Three screws join the halves of a robot's upper link, and a gloss black cover must hide them on the left side. Service staff take it off without tools.

Datum: the wrist pivot; x toward the elbow, z up.
1. Screw holes to hide, each about 7 mm long: (27, 7.5), (112, -7), (149, 10.5).
2. The link's side reaches up to z = 16.6. Its lower edge is at z = -1.4 near both ends and at -14.8 between x = 52 and 119.
3. Peg holes, 2.2 mm wide and 1.4 deep: a slot at (45, 8), a round one at (130, 8).
4. Magnets of 4 mm sit in the link at (55, 5) and (120, 5), 0.35 mm below its face. Their holes widen to 5.5 mm at the face.
5. Stay 16 mm away from the elbow pivot at x = 175, where another plate turns.

Yearly need: 200.

Glue is out, since the screws must be reached, so this cover holds by two magnets and is placed by two pegs. Each 4 x 1 mm magnet is glued into a pocket 0.65 mm deep. It stands 0.35 mm out of the back and meets its partner in the link just as the cover seats.

The pegs take any sideways push, so the magnets only have to hold it on. They are 2 mm thick and 1.2 mm long.

The outline follows the link's belly about 2 to 4 mm inside its edge, from about x = 19 to 156. That covers all three screws and stops short of the turning plate. At 2.6 mm thick, it keeps almost 2 mm behind the magnets.

It is printed in resin, show face up, then sanded and painted gloss black. The outer edge is rounded by 1.95 mm.

The part in FreeCAD (millimetres):

```python
"""Left upper inlay.

x and z count from the wrist pivot. A level is a distance to the left of the link's middle plane; the link's left face, on which the inlay lies, is at 25 (y = -25).
"""

import math
import FreeCAD as App
import Part
from FreeCAD import Vector

PEG, PEG_LONG = 2, 1.2  # two pegs place each inlay
CATCH, CATCH_OUT = (4, 1), 0.35  # an inlay that hides screws lifts off: its magnets, and how far they stand out of its back
LINK_HALF = 25


def outline(corners, level):
    """A face at a level from corners (x, z, radius)."""
    points, bends = [Vector(x, -level, z) for x, z, r in corners], []
    for k, (p, corner) in enumerate(zip(points, corners)):
        r = corner[2]
        a = (points[k - 1] - p).normalize()
        b = (points[(k + 1) % len(points)] - p).normalize()
        half = a.getAngle(b) / 2
        middle = (a + b).normalize()
        bends.append((p + a * (r / math.tan(half)), p + middle * (r / math.sin(half) - r), p + b * (r / math.tan(half))))
    edges = []
    for bend, following in zip(bends, bends[1:] + bends[:1]):
        edges.append(Part.Arc(*bend).toShape())
        edges.append(Part.LineSegment(bend[-1], following[0]).toShape())
    return Part.Face(Part.Wire(edges))


def inlay(corners, level, thick, pegs, catches):
    """A polished black plate with a rounded edge."""
    plate = outline(corners, level).extrude(Vector(0, -thick, 0))
    rim = [e for e in plate.Edges if abs(e.CenterOfMass.y + level + thick) < 1e-4]
    plate = plate.makeFillet(0.75 * thick, rim)

    inward = Vector(0, 1, 0)
    bosses = []
    for x, z in pegs:
        shank = Part.makeCylinder(PEG / 2, PEG_LONG - 0.3, Vector(x, -level, z), inward)
        tip = Part.makeCone(PEG / 2, PEG / 2 - 0.3, 0.3, Vector(x, -level + PEG_LONG - 0.3, z), inward)
        bosses.append(shank.fuse(tip))
    plate = plate.multiFuse(bosses).removeSplitter()

    for x, z in catches:
        plate = plate.cut(Part.makeCylinder((CATCH[0] + 0.1) / 2, CATCH[1] - CATCH_OUT, Vector(x, -level, z), Vector(0, -1, 0)))
    return plate


UPPER_CATCHES = [(55, 5), (120, 5)]
UPPER_PEGS = [(45, 8), (130, 8)]

edge = [(18, 8, 4.5), (24, 1.2, 4), (36.5, 1.2, 7), (50, -11.7, 4), (121, -11.7, 4), (138, 2.2, 7), (152, 2.2, 4), (158, 8.5, 4.5), (152, 14.7, 4), (24, 14.7, 4)]

result = inlay(edge, LINK_HALF, 2.6, UPPER_PEGS, UPPER_CATCHES)
Part.show(result)
```
